Each sliding half of a table top must lock in two positions, closed and 165.1 mm further out. We need the piece on the half that a catch blade engages; 20,000 a year.

Datum: the half's underside, and the inner face of the blade when the half is closed; outward is positive. The blade is 3 mm steel, standing across the direction of travel. It rises from below until its top edge is 12 mm under the datum, and drops to about 25 mm under it when freed. It reaches 6 mm past the table's centre line on one side and 14 mm on the other.

The half slides over a frame rail 20 mm below the datum. On the underside, an 18 mm MDF board, there is free length from −183 to +35 mm.

A user may pull outward with 200 N. The lock should also take up half a millimetre of slack.

A steel angle does it: a web hanging on the table's centre line with two notches, and a 26 mm flange screwed to the board. The web is 17.5 mm deep, so it clears the frame rail by 2.5 mm and still gives the blade 5.5 mm of engagement.

The notches lie 165.1 mm apart. Their inner faces slope at 8 degrees, so the rising blade draws the half inward, by about 0.5 mm either side of nominal. The slope holds itself if friction exceeds 0.14. Each notch is 7 mm wide for the 3 mm blade, with a 2 mm lead at its mouth.

At 200 N, the narrow tooth beside the end notch sees 200 × 5 / (2 × 14.6² / 6) = 14 MPa, so 2 mm S235 is enough. It is blanked, bent once and zinc plated.

Three 5.5 mm holes on 4 mm screws let the plate be set 0.75 mm either way before tightening.

The model, in CadQuery:

```python
"""Catch plate. The notched web hangs from a flange whose top is on z = 0, the half's underside.

x runs outward from the middle of the table; the brief's datum, the blade's inner face, is at x = 524.
"""

import math
import cadquery as cq

LENGTH = 1200
HEIGHT = 750
BOARD = 18
JOINT = 0.2  # between the halves, and between half and raised leaf: two films of lacquer
LEAF_L = 330
GLIDE_T = 2
HALF_Z = GLIDE_T + HEIGHT - BOARD  # underside of the halves
OPEN = LEAF_L / 2 + JOINT / 2  # each half's way out, when it stands against the raised leaf
APRON_INSET = 55
INNER_X = LENGTH / 2 - APRON_INSET - BOARD
FLANGE_R = 3  # corners of bent flanges
SET_HOLE = 5.5  # on 4 mm screws, so that the plate can be set 0.75 each way
LEVER_T = 3
BLADE_Z = 722
CATCH_T, CATCH_H, CATCH_FLANGE, CATCH_SCREW_IN = 2, 17.5, 26, 15
CATCH_X, CATCH_SCREW_X = [345, 545], [375, 440, 505]
NOTCH_W, NOTCH_TOP, NOTCH_LEAD, WEDGE = 7, 7, 2, 8  # the wedge's angle locks itself and draws 0.5 each way


def notch(x):
    """Its sloping face meets the blade at x."""
    face = [(x + (HALF_Z - depth - BLADE_Z) * math.tan(math.radians(WEDGE)), -depth) for depth in (CATCH_H - NOTCH_LEAD, NOTCH_TOP)]
    return [(face[0][0] - NOTCH_LEAD, -CATCH_H), *face, (x + NOTCH_W, -NOTCH_TOP), (x + NOTCH_W, -CATCH_H)]


CATCH = [(CATCH_X[0], -CATCH_H), *notch(INNER_X - LEVER_T - OPEN), *notch(INNER_X - LEVER_T), (CATCH_X[1], -CATCH_H)]


def flange(start, end, width, thickness):
    """Bent toward +y off a web that lies between y = 0 and its thickness; the top face is at z = 0."""
    inside = thickness
    outside = inside + thickness
    return (
        cq.Workplane("YZ", origin=(start, 0, 0))
        .moveTo(0, -outside - thickness)
        .lineTo(0, -outside)
        .tangentArcPoint((outside, outside))
        .lineTo(width, 0)
        .lineTo(width, -thickness)
        .lineTo(outside, -thickness)
        .tangentArcPoint((-inside, -inside))
        .lineTo(thickness, -outside - thickness)
        .close()
        .extrude(end - start)
        .edges("|Z and >Y")
        .fillet(FLANGE_R)
    )


start, end = CATCH_X
web = (
    cq.Workplane("XZ")
    .polyline(CATCH + [(end, -2 * CATCH_T), (start, -2 * CATCH_T)])
    .close()
    .extrude(-CATCH_T)
)
web = web.edges("|Y").edges("not (<X or >X)").fillet(1)  # notches
web = web.edges("|Y").edges("<X or >X").edges("<Z").fillet(3)  # lower corners

plate = web.union(flange(start, end, CATCH_FLANGE, CATCH_T))
holes = (
    cq.Workplane("XY")
    .pushPoints([(x, CATCH_SCREW_IN) for x in CATCH_SCREW_X])
    .circle(SET_HOLE / 2)
    .extrude(CATCH_T, both=True)
)

result = plate.cut(holes)
```
